An arm that takes a hip drive's torque to a removable thigh link. Radii are from the hip axis, depths from the drive's output face toward the body.

- Output face: six M3 screws and a 3 mm dowel on a 22 mm circle, 14 mm pilot. The arm also clamps the bearing's inner ring, 30 mm bore.
- A fixed boss, 47 mm across, ends 0.5 mm deep; the fixed case lies 8.7 mm deep, and the heads of its screws, at 34.5 mm radius, 8.05 mm deep.
- Link: its socket takes a bar 20 x 6 mm, at 57.5 to 92.5 mm radius and 1.7 to 7.7 mm deep. A pawl catches an edge at 90 mm radius. A 2 mm pin, 6 mm off centre at 88 mm, tells left from right.
- Stop posts: 7 mm heads at 34.5 mm radius, 1.2 to 8.2 mm deep. Rubber must brake first, then metal holds.
- A cover is screwed on top with three M3 screws at 14.3 mm radius, one of them toward the link; a dome snaps into a 10 mm centre bore.
- 4 N·m in use; at a stop 43 N·m, with 16 N·m of twist along the arm. 80 a year.

The link sits lower than the output face, with a fixed boss in between. So the arm is cranked: a 3.8 mm flange passes over the boss, and a step outside 24.2 mm radius drops to the tongue. I mill it in one piece from 7075.

Each flank has a pocket for a rubber pad, 10 x 4.5 x 5 mm, that stands 1 mm proud. Below the pad, a hollow 7.4 mm across takes the post's head once the rubber has given 4 degrees. Between the pockets 13 x 5 mm of metal remains. Of the 43 N·m at a stop, about 38 reach that section and give about 270 MPa in bending, and the twist adds nearly 200 MPa of shear. Together they count as some 430 MPa, which rules out 6061.

The tongue has chamfered corners and edges to find the socket, and a catch 1.4 mm deep for the pawl. A slot lightens it and takes the screw that holds it while the flanks are cut. Holes for the coding pin are drilled on both sides of the middle, so one pattern serves both hips.

The part in build123d (millimetres):

```python
"""Output arm. Flange, crank and the tongue that takes the link

z runs outward along the hip axis, away from the body. The drive's output face lies at z = 40.7 (FLANGE_Z), and the tongue points along -y.
"""

import math
from build123d import *

SIDES = LEFT, RIGHT = -1, 1  # the wearer's left and right hip
SUB = Mode.SUBTRACT
UP = (Align.CENTER, Align.CENTER, Align.MIN)
LEAD_IN, M3_CLEAR = 0.3, 3.4
TAB_END = 57
OUT_BEARING = (30, 42, 7)
OUT_BEARING_Z = 25.5
OUT_RIB_T = 1.2
OUT_BEARING_2_Z = OUT_BEARING_Z + OUT_BEARING[2] + OUT_RIB_T
FLANGE_Z = OUT_BEARING_2_Z + OUT_BEARING[2]
STOP_R = 34.5
POST_HEAD = 7
PILOT_D = 14
PILOT_L = 2
FLANGE_PCD = 22
FLANGE_SCREWS = 6
DOWEL_D = 3
SLIP = 0.03
BOND = 0.05
ARM_FLANGE_D, CLAMP_R, ARM_UNDER, ARM_TOP, CRANK_FROM, CRANK_TO = 36, 16.5, 41, 44.8, 24.2, 28.5
TONGUE_W, TONGUE_T, TONGUE_L, TONGUE_Z, TONGUE_CORNER, TONGUE_LEAD = 20, 6, 35, 33, 1.5, 0.6
KEY_D, KEY_L, KEY_OUT, KEY_ASIDE, KEY_AT = 2, 6, 2, 6, 88  # a pin under the tongue lets only that side's link on
ARM_BORE = 10
RING_SCREW_R = 14.3
RING_SCREW_TURNS = (30, 150, 270)
LINK_MOUTH = TAB_END + 0.5
TONGUE_END, TONGUE_TOP = LINK_MOUTH + TONGUE_L, TONGUE_Z + TONGUE_T
BUFFER_L, BUFFER_T, BUFFER_H, BUFFER_CORNER, BUFFER_AT, BUFFER_PROUD = 10, 4.5, 5, 2.2, 32.5, 1  # a pad in each flank of the arm
BUFFER_FACE, BUFFER_Z = TONGUE_W / 2 + BUFFER_PROUD, TONGUE_TOP - BUFFER_H
STOP_OVERRUN, STOP_SEAT_D = 4, 7.4  # the hip runs this many degrees into the pad; then the post lies in a seat under it
STOP_CLEAR = math.degrees(math.asin((BUFFER_FACE + POST_HEAD / 2) / STOP_R))
CATCH_AT = 90
CATCH_W = 9
CATCH_DEEP = 1.4


def polar(r, degrees, centre=(0, 0)):
    return (centre[0] + r * math.cos(math.radians(degrees)), centre[1] + r * math.sin(math.radians(degrees)))


def rod(d, z0, z1, mode=Mode.ADD):
    """A cylinder on the current locations' z, from z0 to z1."""
    with Locations((0, 0, min(z0, z1))):
        Cylinder(d / 2, abs(z1 - z0), align=UP, mode=mode)


def mouth(d, z, way, size=LEAD_IN):
    """The lead-in of a bore that opens at z toward way."""
    radii = (d / 2, d / 2 + size)[::way]
    with Locations((0, 0, z - way * size / 2)):
        Cone(*radii, size, mode=SUB)


def drilled(d, z0, z1):
    """A blind hole from z0 to z1, with the drill's point."""
    way, point = 1 if z1 > z0 else -1, d / 2 * math.tan(math.radians(20))
    rod(d, z0, z1, SUB)
    with Locations((0, 0, z1 + way * point / 2)):
        Cone(*(d / 2, 0)[::way], point, mode=SUB)


def broken(points):
    """The outline with a chamfer at each corner that has a third number."""
    out = []
    for k, p in enumerate(points):
        for q in (points[k - 1], points[(k + 1) % len(points)]) if len(p) > 2 else (None,):
            f = p[2] / math.dist(p[:2], q[:2]) if q else 0
            out.append((p[0] + f * (q[0] - p[0]), p[1] + f * (q[1] - p[1])) if q else p)
    return out


def outline(points, plane=Plane.XY, radius=0):
    """A sketch through the points; radius rounds all its corners."""
    with BuildSketch(plane) as sketch:
        Polygon(*broken(points), align=None)
        if radius:
            fillet(sketch.vertices(), radius)
    return sketch.sketch


def turned(points, mode=Mode.ADD):
    revolve(outline(points, Plane.XZ), Axis.Z, mode=mode)


DOWEL_AT = (0, FLANGE_PCD / 2)
KEY_SEAT, KEY_HOLE_TO = KEY_D + BOND, TONGUE_Z + KEY_L - KEY_OUT
RING_SCREWS = [polar(RING_SCREW_R, turn) for turn in RING_SCREW_TURNS]
STOP_SEAT_TURN = STOP_CLEAR - STOP_OVERRUN + math.degrees((STOP_SEAT_D - POST_HEAD) / 2 / STOP_R)
STOP_SEATS = [polar(STOP_R, way * STOP_SEAT_TURN - 90) for way in (-1, 1)]


def key_place(side):
    return (-side * KEY_ASIDE, -KEY_AT)


def buffer_places(side):
    """The middles of the pads' faces: the one for extension, then the one for flexion."""
    return [Pos(way * BUFFER_FACE, -BUFFER_AT, BUFFER_Z) * Rot(0, 0, 90 - 90 * way) for way in (-side, side)]


def buffer_outline():
    with BuildSketch() as shape:
        Rectangle(BUFFER_T, BUFFER_L, align=(Align.MAX, Align.CENTER))
        fillet(shape.vertices().group_by(Axis.X)[0], BUFFER_CORNER)
    return shape.sketch


with BuildPart() as arm:
    with BuildSketch(Plane.XY.offset(TONGUE_Z)) as shape:
        Circle(ARM_FLANGE_D / 2)
        Rectangle(TONGUE_W, TONGUE_END, align=(Align.CENTER, Align.MAX))
        chamfer(shape.vertices().group_by(Axis.Y)[0], TONGUE_CORNER)
        fillet([v for v in shape.vertices() if abs(abs(v.X) - TONGUE_W / 2) < 1e-4 and v.Y > -ARM_FLANGE_D], 6.5)
    extrude(amount=ARM_TOP - TONGUE_Z)
    rod(2 * CRANK_FROM, TONGUE_Z, ARM_UNDER, SUB)
    turned([(CRANK_TO, TONGUE_TOP), (100, TONGUE_TOP), (100, ARM_TOP), (CRANK_TO, ARM_TOP)], SUB)
    chamfer([edge for edge in arm.edges().filter_by(Plane.XY) if edge.center().Y < TONGUE_CORNER - TONGUE_END], TONGUE_LEAD)
    turned([(0, FLANGE_Z - PILOT_L), ((PILOT_D - SLIP) / 2, FLANGE_Z - PILOT_L, LEAD_IN), ((PILOT_D - SLIP) / 2, FLANGE_Z), (CLAMP_R, FLANGE_Z), (CLAMP_R, ARM_UNDER), (0, ARM_UNDER)])
    with BuildSketch(Plane.XY.offset(TONGUE_TOP)):  # the pawl drops in here
        with Locations((0, CATCH_W / 2 - CATCH_AT)):
            RectangleRounded(CATCH_W, CATCH_W, 2.2)
    extrude(amount=-CATCH_DEEP, mode=SUB)
    with BuildSketch(Plane.XY.offset(TONGUE_Z)):
        with Locations((0, -52)):
            SlotOverall(24, 9, rotation=90)
    extrude(amount=TONGUE_T, mode=SUB)
    for place in buffer_places(LEFT):
        extrude(place * buffer_outline(), BUFFER_H, mode=SUB)
    with Locations(STOP_SEATS):
        rod(STOP_SEAT_D, TONGUE_Z, BUFFER_Z, SUB)
    with PolarLocations(FLANGE_PCD / 2, FLANGE_SCREWS):
        rod(M3_CLEAR, FLANGE_Z, ARM_TOP, SUB)
    with Locations(DOWEL_AT):
        rod(DOWEL_D + SLIP, FLANGE_Z, ARM_TOP, SUB)
    with Locations([key_place(side) for side in SIDES]):
        drilled(KEY_SEAT, TONGUE_Z, KEY_HOLE_TO)
    with Locations(RING_SCREWS):
        rod(3, FLANGE_Z, ARM_TOP, SUB)
    rod(ARM_BORE, FLANGE_Z - PILOT_L, ARM_TOP, SUB)  # the dome snaps in here
    mouth(ARM_BORE, ARM_TOP, 1)

result = arm.part
```
